In a toy arm's swivel drive, a syringe plunger moves a flat rack, and this piece carries the force from one to the other, both pushing and pulling, and keeps the rack from sagging. Lengths are from the thumb disc's middle and heights from the floor: the disc is 16 mm across, 2 thick and centred 9.5 high, the rack's underside is at 19, its top at 21.5 and the deck above at 26, and the rack has slots for 10 x 2.5 tabs at 0 and 32 mm ahead. The piece stands upright with its middle 2 mm beside the plunger's axis, where a level rib 1 mm thick runs back from the disc at the height of its middle. It slides 48 mm with the rack under 15 N of push, 25 at most, and 10 N of pull, 14 at most; yearly need 30,000.

Push and pull need a face on each side of the disc, and the rack needs depth under it. One upright plate of laser-cut 2.5 mm MDF gives all three.

Ahead of the disc the body is 18.75 mm deep and runs forward to 39 mm, past the second slot. It takes the push on its rear edge. Its sole is 0.25 mm above the floor, so a sagging rack comes to rest on it and slides.

Behind the disc a short finger takes the pull. It ends 0.5 mm above the plunger's level rib. The gap for the disc is 2.25 mm, so reversing loses only 0.25 mm.

Above the disc just 1.5 mm of the body is left. The first tab therefore stands right over it and bridges the gap with 6 mm more. Both tabs pass through the rack, and silicone rings lock them. Their heads end 1 mm below the deck.

The model, in CadQuery:

```python
"""Keel. Stiffens the rack and slides on the floor. The thumb disc pushes its body and pulls its finger.

Drawn in side view: x runs forward from the disc's middle and y up, with the floor at y = 13.5."""

import cadquery as cq

T = 2.5  # fibreboard, bought with its face printed
PLAY = 0.25  # between plates that move past each other
TAB = 10
TAB_R = 1
CORD = 1.6  # silicone lock ring
NECK = 0.5  # notch in each edge of a tab, for its ring
HEAD = 3.5  # a ringed tab beyond the plate that it locks
SHIM = 0.5
DISC_D, DISC_T = 16, 2
RIB = 1
FLOOR_Z, DECK_Z = 11, 39.5
FLOOR_TOP, DECK_TOP = FLOOR_Z + T, DECK_Z + T
RAM_Z = 23
KEEL, KEEL_TABS = (-5.5, 39), (0, 32)  # from the thumb disc
JOURNAL_H = T + 2 * SHIM + PLAY  # the deck and its two thrust washers run free on it
TURNTABLE_Z = DECK_TOP + SHIM
JOURNAL_Z = TURNTABLE_Z - JOURNAL_H
RETAINER_Z = JOURNAL_Z - T
GEAR_Z = (RETAINER_Z - T, RETAINER_Z - 2 * T)
RACK_Z = GEAR_Z[0] - T / 2  # it meets both gears alike


def tabs(points, high, width=TAB):
    """Tabs that stand up from the points; a neck and a head follow the plate that they pass."""
    length = high + HEAD
    notches = [(x + s * (width / 2 - NECK + CORD / 2), y + high + CORD / 2) for x, y in points for s in (-1, 1)]
    return (
        cq.Workplane("XY")
        .pushPoints([(x, y + length / 2) for x, y in points])
        .rect(width, length)
        .extrude(T)
        .edges("|Z and >Y")
        .fillet(TAB_R)
        .cut(cq.Workplane("XY").pushPoints(notches).circle(CORD / 2).extrude(T))
    )


back, front = KEEL
sole, finger, half = FLOOR_TOP + PLAY, RAM_Z + RIB, (DISC_T + PLAY) / 2
disc_slot = cq.Workplane("XY").center(0, RAM_Z).rect(2 * half, DISC_D).extrude(T)

result = (
    cq.Workplane("XY")
    .polyline([(back, finger), (half, finger), (half, sole), (front, sole), (front, RACK_Z), (back, RACK_Z)])
    .close()
    .extrude(T)
    .union(tabs([(x, RACK_Z) for x in KEEL_TABS], T))
    .cut(disc_slot)
)
```
